- Pivot at one end of a cross tube that turns to lift part of a bed's deck.
- Datum: the outer face of the frame's side tube. That tube is 30 mm wide, with 12 mm holes through both walls.
- The cross tube's plastic bush has a 12 mm bore and lies from 33 to 45.5 mm inside the datum.
- The pin goes in from outside, after the cross tube is in place. It is secured in the 3 mm gap between frame and bush, which can be reached from above.
- Load: up to 900 N upright on the bush, while the tube turns slowly through up to 90 degrees.
- The holes are powder coated, so they come out a little tight.
- 8,000 a year (four per bed).

The only place to lock this pin is a 3 mm gap, which suits an E-clip 1.2 mm thick. I make a headed pin, cold formed in C10C steel with a turned groove, and zinc plate it.

The body is 11.6 mm, which leaves 0.4 mm for the coat in the 12 mm holes. A 17 mm head stops it at the outer face. The groove, 10 mm in diameter and 1.25 mm wide, starts 30.5 mm from the head, so the clip sits just clear of the frame's inner wall. Beyond it a 14 mm tail fills the bush's whole length, with a bevelled end to find the bore.

The groove is the weakest section. The load acts about 8.75 mm from it: 900 x 8.75 = 7.9 N·m, or 80 MPa on 10 mm.

The part in FreeCAD (millimetres):

```python
"""Tube pin."""

import FreeCAD as App
import Part
from FreeCAD import Vector

PLAY = 0.4                   # off every pin that runs in a coated hole
GAP = 0.5                    # between faces that pass each other
FRAME = (30, 40, 3)
TORQUE_PIN = 12


def turned(*points):
    """A round piece from its half profile (r, z)."""
    outline = Part.makePolygon([Vector(r, 0, z) for r, z in points + points[:1]])
    return Part.Face(outline).revolve(Vector(0, 0, 0), Vector(0, 0, 1), 360)


def pin_profile(d, grip, clip, tail):
    """A headed pin, z = 0 under its head, with a groove (diameter, width) for an E-clip beyond the grip."""
    r, groove, end = (d - PLAY) / 2, clip[0] / 2, -grip - clip[1] - tail
    return [(0, end), (r - 0.6, end), (r, end + 1), (r, -grip - clip[1]), (groove, -grip - clip[1]), (groove, -grip), (r, -grip),
            (r, 0), (d / 2 + 2.5, 0), (d / 2 + 2.5, 1.5), (d / 2 + 1, 3), (0, 3)]


LARGE_CLIP = (10, 20, 1.2)
TUBE_PIN = (TORQUE_PIN, FRAME[0] + GAP, (LARGE_CLIP[0], LARGE_CLIP[2] + 0.05), 14)

result = turned(*pin_profile(*TUBE_PIN))
Part.show(result)
```
